Four feet carry a bench microscope of about 5 kg that students push about and teachers lift daily.

- Hold the stand's flat steel underside 7 mm above the table, so that air reaches its vent slots.
- Each foot is held by one M3 pan-head screw from below, with a head 5.6 mm across and 2.4 mm high. A metal bush, 4.2 mm outside and 2.7 mm long, surrounds the screw and takes its tightening force.
- The screw must never touch the table.
- Stay within 11 mm of the screw's axis to each side, so that nothing shows beyond the stand.
- Carry 30 N, which covers the stand resting on two feet.
- Don't slide on a surface tilted 10 degrees, and don't mark the table.
- Withstand 5 to 40 °C and wiping with 70% ethanol.
- 16,000 a year.

Grip without marking the table calls for rubber. At 10 degrees the foot needs a friction of tan 10 = 0.18, which rubber normally exceeds. NBR is moulded in one piece, and 16,000 a year pay for the mould.

The foot is 18.5 mm square at the top and 7 mm high. Its sides taper 7 degrees to about 16.8 mm at the table, which also frees it from the mould. About 180 mm² touches the table, so 30 N presses with 30/180 = 0.17 MPa.

A recess 4 mm deep and 10 to 11 mm wide takes the screw head and leaves room round it for a driver. The 3 mm web above it is what the screw holds. With its head against the bush, the screw ends nearly 2 mm above the table. The hole through the web is 4.2 to 4.3 mm wide, so the bush fits closely and the foot can't shift sideways.

The part in CadQuery (millimetres):

```python
"""Foot."""

import cadquery as cq

FOOT_H = 7
FOOT_W = 18.5

# "YX" faces down, so the pad narrows towards z = 0
foot = (
    cq.Workplane("YX", origin=(0, 0, FOOT_H))
    .placeSketch(cq.Sketch().rect(FOOT_W, FOOT_W).vertices().fillet(2.5))
    .extrude(FOOT_H, taper=7)
)

# Stepped, tapered bore: (radius, z) corners
bore = (
    cq.Workplane("XZ")
    .polyline(
        [
            (0, 0),
            (11 / 2, 0),
            (10 / 2, 4),
            (4.3 / 2, 4),
            (4.2 / 2, FOOT_H),
            (0, FOOT_H),
        ]
    )
    .close()
    .revolve(360, (0, 0, 0), (0, 1, 0))
)

result = foot.cut(bore)
```
